This forearm link carries a robot's wrist between two cheeks, and its datum is the wrist's bending axis and the mid-plane. The wrist, 122 mm wide with side pads 42 mm from the mid-plane, swings 120° each way; on one side a reducer's 95 mm flange seats at 51 mm, on the other a bearing housing of the same flange at 60 mm, both with 74 mm spigots and M3 screws on 84 mm circles. The neck meets it 233 mm behind the axis with an 84 mm spigot, six M6 screws and two 5 mm dowels on a 100 mm circle, while a 60 mm square motor, 104 mm long, lies crosswise 135 mm behind the axis on a plate with four M5 screws, 76 mm from the mid-plane. It must enclose motor, belt and cables against wet grit, take up to 240 N m at the neck, and be made 300 times a year.

The link must be a hollow shell, and 300 a year doesn't pay for a die, so it is sand cast in A356 over a pack of cores. Only the two cheek faces and the root need milling set-ups; the 4 mm zero hole in one hub is drilled and reamed from below, between the cheeks, at 45° to the root's axis.

Each cheek is an oval 263 by 128 mm whose pocket opens outward at 87 mm, where a cover with six M4 screws closes it. One pocket takes the reducer and the motor's plate, and the belt runs just outside it, 97 mm from the mid-plane, in the hollow of the cover; the other pocket takes the cables. Inside, the hubs reach in to 44 mm, 2 mm clear of the wrist's pads. The web between the cheeks starts about 82 mm behind the axis and slopes away above and below, so the wrist clears it at full bend.

Behind the cheeks the body blends into a round root 112 mm across with a wall of about 6.5 mm. At 240 N m that ring sees about 4.5 MPa, so casting and stiffness set the walls, not strength.

The part in CadQuery (millimetres):

```python
"""Forearm fork."""

import math
import cadquery as cq

FOREARM = 525
DRAFT = 0.019  # mm a mm, just over 1 degree
WALL = 6
STOCK, SPOT_STOCK = 2, 1.6  # left on cast faces that are machined, and on small seats
RING_LEAD_L, RING_LEAD_SLANT = 2, 20  # the cone that leads an O-ring into its bore
RING_LEAD_W = RING_LEAD_L * math.tan(math.radians(RING_LEAD_SLANT))
J4_SEAT = -191
NECK_END = 93
ROOT_R = 56
ROOT_FLANGE = 8
OVAL_L, OVAL_R, CHEEK_IN, CHEEK_OUT = 135, 64, 63, 87
ROOT_X = FOREARM + J4_SEAT - NECK_END - ROOT_FLANGE
FLARE = ((150, 80, 59), (180, 78, 59), (200, 64, 57), (216, 57, ROOT_R), (ROOT_X + STOCK, ROOT_R, ROOT_R))  # x, half width, half height
NOSE_X, NOSE_SLOPE = 76, 0.65  # the web clears the wrist at full tilt
WRIST_FLAT = 42
HUB_R = 54


def polar(r, angle):
    return r * math.cos(math.radians(angle)), r * math.sin(math.radians(angle))


def near(y, at=(0, 0)):
    return cq.Workplane("XZ", origin=(at[0], y, at[1]))


def far(y, at=(0, 0)):
    return cq.Workplane(cq.Plane((at[0], y, at[1]), (1, 0, 0), (0, 1, 0)))


def rear(x):
    return cq.Workplane("YZ", origin=(x, 0, 0))


def oval(at, *levels):
    """A solid through the cheeks' oval at several levels (height, inset)."""
    wires = []
    for height, inset in levels:
        d = 2 * (OVAL_R - inset)
        wires.append(at.workplane(offset=height).center(OVAL_L / 2, 0).slot2D(OVAL_L + d, d).val())
    return cq.Workplane(obj=cq.Solid.makeLoft(wires, True))


def turned(at, profile):
    """A solid of revolution from its half section (r, z), at each point of a workplane."""
    solid = cq.Workplane("XZ").polyline(profile).close().revolve().val()
    return at.eachpoint(lambda loc: solid.moved(loc), True)


def boss(at, r, z0, z1, draft=0.0):
    """A round boss that narrows from z0 to z1."""
    return turned(at, [(0, z0), (r + abs(z1 - z0) * draft, z0), (r, z1), (0, z1)])


PITCH = {3: 0.5, 4: 0.7, 5: 0.8, 6: 1, 8: 1.25, 10: 1.5, 12: 1.75}
TAP_DRILL = {3: 2.5, 4: 3.3, 5: 4.2, 6: 5, 8: 6.8, 10: 8.5, 12: 10.2}
UNDER_TAP, DRILL_POINT = 2, 0.182  # pitches drilled past a thread; a 140 degree point, per diameter


def bore(at, d, depth):
    """A bore with a lead-in for its O-ring."""
    r = d / 2
    return turned(at, [(0, 0), (r + RING_LEAD_W, 0), (r, -RING_LEAD_L), (r, -depth), (0, -depth)])


def tap(at, d, depth, through=False):
    r, core, end = d / 2, TAP_DRILL[d] / 2, -depth - UNDER_TAP * PITCH[d]
    floor = [(0, -depth)] if through else [(core, -depth), (core, end), (0, end - 2 * core * DRILL_POINT)]
    return turned(at, [(0, 0), (r, 0), (r, -depth), *floor])


class Wave:
    """A strain wave unit. Its flange starts at z = 0 and its output looks up; here the flange seats on its output side, at z = flange_t."""

    def __init__(self, flange_d, flange_t, circle, screw, body_d, out_z):
        self.flange_d, self.flange_t = flange_d, flange_t
        self.circle, self.screw = circle, screw
        self.body_d, self.out_z = body_d, out_z


WAVE_20 = Wave(95, 8, 84, 3, 74, 19)
BELT_PITCH = 5
PULLEY_TEETH, MOTOR_PULLEY_TEETH = 32, 20
PULLEY_R, MOTOR_PULLEY_R = (n * BELT_PITCH / (2 * math.pi) for n in (PULLEY_TEETH, MOTOR_PULLEY_TEETH))


class Belt:
    """A belt round the reducer's pulley at the origin and the motor's pulley on x."""

    def __init__(self, teeth):
        self.teeth = teeth

    @property
    def apart(self):
        apart = self.teeth * BELT_PITCH / 2
        for _ in range(30):
            slant = math.asin((PULLEY_R - MOTOR_PULLEY_R) / apart)
            apart = (self.teeth * BELT_PITCH - PULLEY_R * (math.pi + 2 * slant) - MOTOR_PULLEY_R * (math.pi - 2 * slant)) / (2 * math.cos(slant))
        return apart


J5_BELT = Belt(80)
PLATE_SLOTS = (18, 40)
PLATE_SCREW = 5
J5_MOTOR_Y = 76
J5_OUTPUT_Y = WRIST_FLAT - 2
ZERO_D, ZERO_DEPTH = 4, 4  # each axis has a reamed hole on either side of its joint; a gauge with two pins goes in at its zero
TIGHT = 0.02
CLIP_BAND = 0.8
CLIP_LINER = 1.5
FORK_BUNDLE_D = 11


def clip_sizes(d):
    """A clip's bundle axis above its seat, and its screw beside that axis."""
    return d / 2 + CLIP_LINER + CLIP_BAND, d / 2 + 7


def fork_gap(grown=0.0):
    """The room between the cheeks in which the wrist swings."""
    nose = NOSE_X + grown * math.hypot(1, NOSE_SLOPE)
    mouth = nose + 90 * NOSE_SLOPE
    return (
        near(CHEEK_IN + grown)
        .polyline([(-120, -90), (mouth, -90), (nose, 0), (mouth, 90), (-120, 90)])
        .close()
        .extrude(2 * (CHEEK_IN + grown))
        .edges("|Y")
        .edges(cq.selectors.NearestToPointSelector((nose, 0, 0)))
        .fillet(30 - grown)
    )


CHEEK_WALL, HUB_IN, BEARING_SEAT_Y, CHEEK_RUN, CHEEK_WINDOW = 5, WRIST_FLAT + 2, -60, -86, (102, -33, 179, 33, 8)
J5_SEAT_Y = J5_OUTPUT_Y + WAVE_20.out_z - WAVE_20.flange_t
OVAL_SPOTS = [
    (6.5 - OVAL_R, 0),
    (OVAL_L + OVAL_R - 6.5, 0),
    *((OVAL_L / 2 + i * 51, j * (OVAL_R - 6.5)) for i in (1, -1) for j in (1, -1)),
]
CHEEK_RECESS_D = WAVE_20.flange_d + 1.5
J5_PLATE_SPOTS = far(J5_MOTOR_Y, (J5_BELT.apart, 0)).rarray(2 * PLATE_SLOTS[0], 2 * PLATE_SLOTS[1], 2, 2)
J5_ZERO_WAY = -45  # with the wrist straight
ROOT_BORE_D, ROOT_BORE_DEPTH = 84, 21
CLIP_HIGH, CLIP_ASIDE = clip_sizes(FORK_BUNDLE_D)
FORK_CLIP = near(CHEEK_RUN + CLIP_HIGH, (90, -CLIP_ASIDE))

# The pattern's body, parted at y = 0, with its draft
half_width = CHEEK_OUT + STOCK
flare = cq.Solid.makeLoft([rear(x).ellipse(half, high - 0.01).val() for x, half, high in FLARE])
body = oval(near(0), (-half_width, 0), (0, -half_width * DRAFT), (half_width, 0)).union(cq.Workplane(obj=flare))

# The wrist's gap
core_r = WAVE_20.body_d / 2 - STOCK
gap = (
    fork_gap()
    .cut(boss(near(0), HUB_R, HUB_IN, CHEEK_IN + 1))
    .cut(boss(far(0), HUB_R, HUB_IN, CHEEK_IN + 1))
    .union(near(CHEEK_IN + 9).circle(core_r).extrude(2 * (CHEEK_IN + 9)))
)

# The motor's room
x0, z0, x1, z1, window_r = CHEEK_WINDOW
window = (
    near(CHEEK_IN + 9)
    .center((x0 + x1) / 2, (z0 + z1) / 2)
    .rect(x1 - x0, z1 - z0)
    .extrude(2 * (CHEEK_IN + 9))
    .edges("|Y")
    .fillet(window_r)
)
room_d = 2 * (OVAL_R - CHEEK_WALL)
room = (
    near(CHEEK_IN)
    .center(OVAL_L / 2, 0)
    .slot2D(OVAL_L + room_d, room_d)
    .extrude(2 * CHEEK_IN)
    .cut(fork_gap(WALL))
    .union(rear(OVAL_L + 20).circle(ROOT_R - 6.5).extrude(ROOT_X - ROOT_BORE_DEPTH + 1 - OVAL_L - 20))
    .union(rear(OVAL_L + 30).circle(ROOT_BORE_D / 2 - STOCK).extrude(ROOT_X + STOCK + 1 - OVAL_L - 30))
    .union(window)
    .cut(boss(J5_PLATE_SPOTS, 6, -17, 0))
)


def pocket(side, seat, posts):
    """The pocket in the outside of a cheek."""
    return (
        oval(side(0), (CHEEK_IN + WALL, CHEEK_WALL + 0.6), (CHEEK_OUT + STOCK + 1, CHEEK_WALL))
        .cut(posts)
        .cut(boss(side(0).pushPoints(OVAL_SPOTS), 5.5, CHEEK_IN, CHEEK_OUT + 5, 0.03))
        .union(boss(side(0), CHEEK_RECESS_D / 2 - STOCK, CHEEK_IN + WALL + 1, seat + STOCK, 0.03))
    )


casting = (
    body.cut(gap)
    .cut(room)
    .cut(pocket(near, -BEARING_SEAT_Y, boss(FORK_CLIP, 6.5, -14, SPOT_STOCK, 0.03)))
    .cut(pocket(far, J5_SEAT_Y, boss(J5_PLATE_SPOTS, 6, -12, SPOT_STOCK, 0.03)))
)

# Faces of the cheeks and the root
fork = casting.intersect(cq.Workplane().box(ROOT_X + 80, 2 * CHEEK_OUT, 160).translate(((ROOT_X - 80) / 2, 0, 0)))

# Recesses and bores
fork = (
    fork.cut(near(BEARING_SEAT_Y).circle(CHEEK_RECESS_D / 2).extrude(20))
    .cut(far(J5_SEAT_Y).circle(CHEEK_RECESS_D / 2).extrude(20))
    .cut(bore(near(BEARING_SEAT_Y), WAVE_20.body_d, -BEARING_SEAT_Y - HUB_IN + 1))
    .cut(bore(far(J5_SEAT_Y), WAVE_20.body_d, J5_SEAT_Y - HUB_IN + 1))
    .cut(bore(rear(ROOT_X), ROOT_BORE_D, ROOT_BORE_DEPTH))
)

# Dowel holes, the flats that are cut round threads on cast bosses, and the zero hole
zero_x, zero_z = polar(HUB_R + 0.5, J5_ZERO_WAY)  # it starts just outside the hub's wall
zero_plane = cq.Plane((zero_x, -HUB_IN - 7, zero_z), (0, -1, 0), (zero_x, 0, zero_z))
fork = (
    fork.cut(rear(ROOT_X).pushPoints([polar(50, a) for a in (70, -70)]).circle((5 - TIGHT) / 2).extrude(-8))
    .cut(J5_PLATE_SPOTS.circle(8).extrude(STOCK + 1))
    .cut(FORK_CLIP.circle(8).extrude(STOCK + 1))
    .cut(cq.Workplane(zero_plane).circle(ZERO_D / 2).extrude(-ZERO_DEPTH - 0.5))
)

# Threads
fork = (
    fork.cut(tap(near(-CHEEK_OUT).pushPoints(OVAL_SPOTS), 4, 10))
    .cut(tap(far(CHEEK_OUT).pushPoints(OVAL_SPOTS), 4, 10))
    .cut(tap(near(BEARING_SEAT_Y).polarArray(WAVE_20.circle / 2, 15, 360, 6), WAVE_20.screw, 7))
    .cut(tap(far(J5_SEAT_Y).polarArray(WAVE_20.circle / 2, 15, 360, 12), WAVE_20.screw, J5_SEAT_Y - HUB_IN, True))  # thread lock seals them
    .cut(tap(J5_PLATE_SPOTS, PLATE_SCREW, 11))
    .cut(tap(rear(ROOT_X).polarArray(50, 90, 360, 6), 6, 14))
    .cut(tap(FORK_CLIP, 5, 8))
)

result = fork
```
